- Holds the stepper motor that drives a gantry's cross shaft, on top of a flat 10 mm deck.
- Datum: the point on the deck below the shaft's axis, in the plane of the motor's flange face. x runs toward the driven shaft, z up.
- Shaft axis: along x at z 35.
- Motor, on the −x side: NEMA 23, 57 mm square, 92 long, 1.15 kg; pilot 38.1 mm; 5 mm thick flange with holes for M4 on a 47.14 mm square.
- Deck: two 4.5 mm holes at x 4, each 12 mm to one side of the axis, reached from below.
- A disc coupling, 28 mm across, starts at x 9. It accepts small errors of alignment.
- Torque: 1 N m in normal work, 2 N m at most, reversing.
- Indoors, 10 to 35 °C. 300 machines a year with one each.

This is an upright plate, 60 wide, 66 high and 8 mm thick, milled from 6061. At 300 a year a casting tool wouldn't pay, and a plate needs no ribs for this load.

The 8 mm does three things. It gives the motor's M4 screws thread right in the plate, so no nuts are needed. It leaves 2 mm of metal on each side of the M4 threads that come up into the foot. And it ends 1 mm short of the coupling.

The foot screws carry the motor's torque and its overhang. 2 N m over 24 mm is 83 N; 11.3 N x 46 mm, tipping over the edge 4 mm from two screws, adds 65 N each. About 150 N is little for an M4 with 6 mm of thread.

The 38.2 mm bore centres the motor on its pilot at z 35. The deck's holes leave the plate 0.25 mm of play each way to line the motor up with the shaft, and the coupling takes up the rest, so I add no locating pins.

The model, in FreeCAD:

```python
"""Y motor mount, drawn where it stands in the machine: the brief's datum is at (-383, 650, 0)."""

import FreeCAD as App
import Part
from FreeCAD import Vector

RIGHT = Vector(1, 0, 0)
UP = Vector(0, 0, 1)
SIDES = (-1, 1)
PITCH = {2: 0.4, 2.5: 0.45, 3: 0.5, 4: 0.7, 5: 0.8, 6: 1}
DECK_T = 10
NEMA23_HOLES = [(a * 23.57, b * 23.57) for a in SIDES for b in SIDES]
NEMA23_PILOT = 38.1
POST_H = 66
Y_SHAFT_Y = 650
Y_SHAFT_H = 35
Y_MOTOR_X, Y_MOUNT_T = -383, 8
Y_MOUNT_SCREWS = [Vector(Y_MOTOR_X + Y_MOUNT_T / 2, Y_SHAFT_Y + s * 12, -DECK_T) for s in SIDES]


def drill(d, points, way, depth):
    return [Part.makeCylinder(d / 2, depth, point, way) for point in points]


def tap(d, length, seats, way):
    """Tapped holes for a row of screws."""
    return drill(d, seats, way, length + 3 * PITCH[d])


Y_MOTOR = Vector(Y_MOTOR_X, Y_SHAFT_Y, Y_SHAFT_H)


def motor_seat(place, play=0.1):
    """Pilot bore and tapped holes for a NEMA 23 motor."""
    seats = [place + Vector(-5, y, z) for y, z in NEMA23_HOLES]
    return drill(NEMA23_PILOT + play, [place], RIGHT, 8) + drill(4, seats, RIGHT, 13)


def make_y_motor_mount():
    piece = Part.makeBox(Y_MOUNT_T, 60, POST_H, Vector(Y_MOTOR_X, Y_SHAFT_Y - 30, 0))
    top_corners = [
        e for e in piece.Edges
        if abs(e.CenterOfMass.z - POST_H) < 1e-6 and abs(e.CenterOfMass.y - Y_SHAFT_Y) > 29
    ]
    piece = piece.makeFillet(3, top_corners)
    return piece.cut(motor_seat(Y_MOTOR) + tap(4, 16, Y_MOUNT_SCREWS, UP)).removeSplitter()


result = make_y_motor_mount()
Part.show(result)
```
